A levitated pump rotor drops onto dry ball bearings if its magnets fail. This part holds the upper bearing in the top of a fixed aluminium column, so that its outer ring cannot turn or lift when a rotor lands at 50,000 rpm.

- Datum: top face of the column, 50 mm in diameter
- Bearing 25 x 37 x 7 mm; its outer ring stands 0.03 mm above the datum and must be clamped
- Touch the bearing only outside 33 mm diameter
- Four M2.5 threads in the column, on a 43 mm circle at 0°, 90°, 180° and 270°
- The shaft through the middle is 24.75 mm in diameter. Its 36 mm collar turns 4 mm above the datum and can drop 0.2 mm
- The rotor's bell turns around the column with a 54 mm bore
- Vacuum with dry nitrogen, bakeout at 120 °C
- 1,200 a year

A flat ring with four screws does this job. It is turned from 304L, drilled and countersunk, then passivated, so it needs no plating in the vacuum.

The 33 mm bore laps the bearing's outer ring by 2 mm all round and stays off everything inside it. The outside matches the column's 50 mm and so keeps 2 mm from the spinning bell.

Because the bearing stands 0.03 mm proud, the ring meets it before it meets the column, and the screws' pull goes into the clamp. The clamp survives bakeout: over 100 K the 7 mm deep aluminium seat outgrows the steel bearing by only about 7 × 13 × 10⁻⁶ × 100 = 0.009 mm.

Thickness is 3 mm. That leaves 1 mm under the shaft's collar, or 0.8 mm after a drop, and 1.65 mm of metal below the countersinks. The M2.5 heads sink into the ring.

The part in FreeCAD (millimetres):

```python
"""Retainer."""

import math

import FreeCAD as App
import Part
from FreeCAD import Vector

CLEAR = {2: 2.4, 2.5: 2.9, 3: 3.4, 4: 4.5, 5: 5.5, 6: 6.6, 8: 9, 12: 13}
NOSE_D = 50
RETAINER_T = 3
RETAINER_BORE = 33
RETAINER_BOLTS = (43, 4, 0)


def circle_of(bolts, z=0):
    d, count, start = bolts
    angles = [math.radians(start + i * 360 / count) for i in range(count)]
    return [Vector(d / 2 * math.cos(a), d / 2 * math.sin(a), z) for a in angles]


def ring(bore, d, height):
    return Part.makeCylinder(d / 2, height).cut(Part.makeCylinder(bore / 2, height))


retainer = ring(RETAINER_BORE, NOSE_D, RETAINER_T)
sink_r = 1.12 * 2.5
down = Vector(0, 0, -1)
for place in circle_of(RETAINER_BOLTS, RETAINER_T):
    retainer = retainer.cut(Part.makeCylinder(CLEAR[2.5] / 2, RETAINER_T, place, down))
    # 90 degree countersink: as deep as its radius
    retainer = retainer.cut(Part.makeCone(sink_r, 0, sink_r, place, down))

result = retainer
Part.show(result)
```
